Lower half of the case of a toy gearmotor; an upper half of the same outline closes it for good on the plane of the output axis. Distances run back from the output face.
- Outside: 31.8 x 15.8 mm, seating 9.0 mm below the axis on 2 x 4 studs, 4.9 mm across, 1.7 mm high, 8 mm apart.
- Output journal: 7.0 mm, turning in the front wall; behind it a disc of 8.4 mm.
- Gear ring: 13.0 wide, 11.9 high, from 6.2 to 14.6 mm. It must not turn under 45 mN m.
- Motor: 10 mm across, 8 mm over its flats above and below, from 14.6 to 26.6 mm.
- Circuit board: 13.0 x 11.4 x 0.8 mm, at 27.3 mm. Its sockets, 2.4 wide and 4.4 high, open through the rear and both sides.
- Upper half: two tabs, 3.0 mm long and 1.0 mm thick, reach 1.4 mm below the seam from 19.0 to 22.0 mm, one along each side wall with 0.05 mm of play.
- Children must not be able to open it. 40,000 a year.

Height is the tight dimension. Of the 9.0 mm below the axis, the ring takes 6.0 with its play and the stud sockets 2.0, which leaves a floor of 1.0 mm. Polycarbonate is tough enough for that and welds well.

The ring's flat underside lies on the floor with 0.05 mm of play, so the case holds it against turning without a screw. Ribs 1.1 mm thick stop the ring at the front and cradle the motor, and further ribs form a slot for the board.

The bearing is half of a 7.2 mm hole in the 2.0 mm front wall. The bearing and the socket openings are all cut through the seam, so the injection mould opens in one direction without slides.

Ultrasonic welding closes the case for good. Two 1.2 mm pegs in the front wall place the upper half at the output end, the side walls place it by its two tabs at the motor's end, and a groove 0.5 mm wide and 0.2 mm deep in the side and rear walls receives the melted ridge. Three tubes between the studs give the grip underneath.

The part in CadQuery (millimetres):

```python
"""Motor bottom."""

import math
import cadquery as cq

PITCH = 8.0
PLAY = 0.1  # a piece stands this far inside its grid cell
PLATE = 3.2
STUD_D = 4.9
GRIP = 0.02  # interference of a stud between its line contacts, about 4 N a stud; the moulds are lapped to it
SOCKET_D = STUD_D - GRIP
SOCKET_H = 2.0  # room for a stud under a plate
TUBE_D = PITCH * math.sqrt(2) - SOCKET_D
TUBE_BORE = 4.4
HOLE_Z = 5.8
LEAD_IN = 0.3
DRAFT = 0.6  # on walls over 3 mm, which stand square on the bricks
NOTCH_DRAFT = 3
NOTCH_SLOPE = math.tan(math.radians(NOTCH_DRAFT))
TRACK_R = 12.6
TRACK_BAND, TRACK_BLOCK_H = 1.5, 1.8
AXLE_Z = TRACK_R + TRACK_BAND + TRACK_BLOCK_H
RAIL_Z = AXLE_Z - HOLE_Z
MOTOR_Z = RAIL_Z - PLATE
PORT = (4.4, 2.4, 3.5)
SHELL_L, SHELL_W = 4 * PITCH - 2 * PLAY, 2 * PITCH - 2 * PLAY
SHELL_BELOW = AXLE_Z - MOTOR_Z
SHELL_WALL, SHELL_FRONT, SHELL_RIB = 1.2, 2.0, 1.1
PEG_D, PEG_H, PEG_Y = 1.2, 1.4, 5.7
WELD_TRAP = (0.5, 0.2)
STAGES = 3
PLANET_FACE, END_PLAY, DISC_T, DISC_D, DISC_ROOM = 1.8, 0.1, 0.8, 8.4, 0.5
STAGE_L = PLANET_FACE + 2 * END_PLAY + DISC_T
OUTPUT_D, OUTPUT_DEPTH = 7.0, 5.4
RING_U = OUTPUT_DEPTH + DISC_T
RING_DEPTH = STAGES * STAGE_L - DISC_T
RING_SIZE = (13.0, 11.9)
CAN_U = RING_U + RING_DEPTH + DISC_T
CAN_D = 10.0
CAN_FLATS = 8.0
CAN_L = 12.0
PORT_BOARD_T = 0.8
PORT_BOARD_U = SHELL_L - SHELL_WALL - PLAY - PORT[1] - PORT_BOARD_T
SIDES = (-1, 1)


def underside(nx, ny):
    """The room under a brick: its walls and tubes grip the studs below."""
    return (
        cq.Workplane("XY")
        .rect((nx - 1) * PITCH + SOCKET_D, (ny - 1) * PITCH + SOCKET_D)
        .rarray(PITCH, PITCH, nx - 1, ny - 1)
        .circle(TUBE_D / 2)
        .extrude(SOCKET_H)
        .rarray(PITCH, PITCH, nx - 1, ny - 1)
        .circle(TUBE_BORE / 2)
        .extrude(SOCKET_H)
    )


def notch(x, y, length, width, height):
    """An opening from the edge of a shell, with the draft that its shut-off needs."""
    return (
        cq.Workplane("XY", origin=(x, y, 0))
        .rect(length + 2 * height * NOTCH_SLOPE, width + 2 * height * NOTCH_SLOPE)
        .extrude(height, taper=NOTCH_DRAFT)
    )


def motor_shell_half(height):
    """Half a shell above the seam z = 0, with the output face at x = 0."""
    room_w, room_h, can_end = SHELL_W - 2 * SHELL_WALL, RING_SIZE[1] / 2 + PLAY / 2, CAN_U + CAN_L
    room_l = SHELL_L - SHELL_FRONT - SHELL_WALL
    ribs = (RING_U - PLAY - SHELL_RIB, CAN_U + PLAY, can_end - PLATE - PLAY)
    rooms = (
        cq.Sketch()
        .push([(SHELL_FRONT + room_l / 2, 0)])
        .rect(room_l, room_w)
        .reset()
        .push([(u + SHELL_RIB / 2, 0) for u in ribs])
        .rect(SHELL_RIB, SHELL_W, mode="s")
        .reset()
        # these part the can from the port board
        .push([(PORT_BOARD_U - PLAY - SHELL_RIB / 2, side * room_w / 2) for side in SIDES])
        .rect(SHELL_RIB, room_w - CAN_FLATS, mode="s")
        .reset()
    )
    shell = (
        cq.Workplane("XY")
        .center(SHELL_L / 2, 0)
        .rect(SHELL_L, SHELL_W)
        .extrude(height, taper=DRAFT)
        .cut(cq.Workplane("XY").placeSketch(rooms).extrude(room_h, taper=DRAFT))
    )
    board_stop = cq.Workplane(
        "XY", origin=(PORT_BOARD_U + PORT_BOARD_T + PLAY, 0, room_h - SHELL_WALL)
    ).box(SHELL_RIB, room_w + PLAY, SHELL_WALL, centered=(False, True, False))
    shell = shell.union(board_stop)

    # Half of the output bearing, and of the three ports
    bearing = cq.Workplane("YZ").circle(OUTPUT_D / 2 + PLAY).extrude(SHELL_FRONT + PLAY, both=True)
    depth, width, port_h = 2 * (SHELL_WALL + LEAD_IN), PORT[1] + PLAY, PORT[0] / 2 + PLAY
    shell = shell.cut(bearing).cut(notch(SHELL_L, 0, depth, width, port_h))
    for side in SIDES:
        shell = shell.cut(
            notch(PORT_BOARD_U + PORT_BOARD_T + PORT[1] / 2, side * SHELL_W / 2, width, depth, port_h)
        )

    disc_room = (
        cq.Workplane("YZ", origin=(SHELL_FRONT + PLAY, 0, 0))
        .circle(DISC_D / 2 + DISC_ROOM)
        .extrude(RING_U - SHELL_FRONT)
    )
    return shell.cut(disc_room).cut(can_room())


def can_room():
    """The can with its flats, and the play around it."""
    plane = cq.Workplane("YZ", origin=(CAN_U, 0, 0))
    flats = plane.rect(2 * CAN_D, CAN_FLATS + PLAY).extrude(CAN_L + PLAY)
    return (
        cq.Workplane("YZ", origin=(CAN_U, 0, 0))
        .circle((CAN_D + PLAY) / 2)
        .extrude(CAN_L + PLAY)
        .intersect(flats)
    )


PEGS = [(SHELL_FRONT / 2, side * PEG_Y, 0) for side in SIDES]


def weld_beads(foot, tip, height):
    """Strips that hang from the seam along the side and rear walls, clear of the ports."""
    side_y, rear_u = (SHELL_W - SHELL_WALL) / 2, SHELL_L - SHELL_WALL / 2
    side_l, rear_l = PORT_BOARD_U - SHELL_WALL / 2, side_y - PORT[1]
    beads = cq.Workplane("XY")
    for side in SIDES:
        for start, heading, length in (
            ((SHELL_WALL / 2, side * side_y, 0), (1, 0, 0), side_l),
            ((rear_u, side * PORT[1], 0), (0, side, 0), rear_l),
        ):
            beads = beads.add(
                cq.Workplane(cq.Plane(origin=start, xDir=(0, 0, -1), normal=heading))
                .polyline([(0, -foot / 2), (height, -tip / 2), (height, tip / 2), (0, foot / 2)])
                .close()
                .extrude(length)
            )
    return beads.combine()


part = motor_shell_half(SHELL_BELOW).rotate((0, 0, 0), (1, 0, 0), 180)
part = part.cut(weld_beads(WELD_TRAP[0], WELD_TRAP[0] - PLAY / 2, WELD_TRAP[1]))
for peg in PEGS:
    part = part.union(
        cq.Workplane(obj=cq.Solid.makeCone(PEG_D / 2, PEG_D / 2 - PLAY, PEG_H)).translate(peg)
    )
part = part.cut(underside(4, 2).translate((SHELL_L / 2, 0, -SHELL_BELOW)))

result = part
```
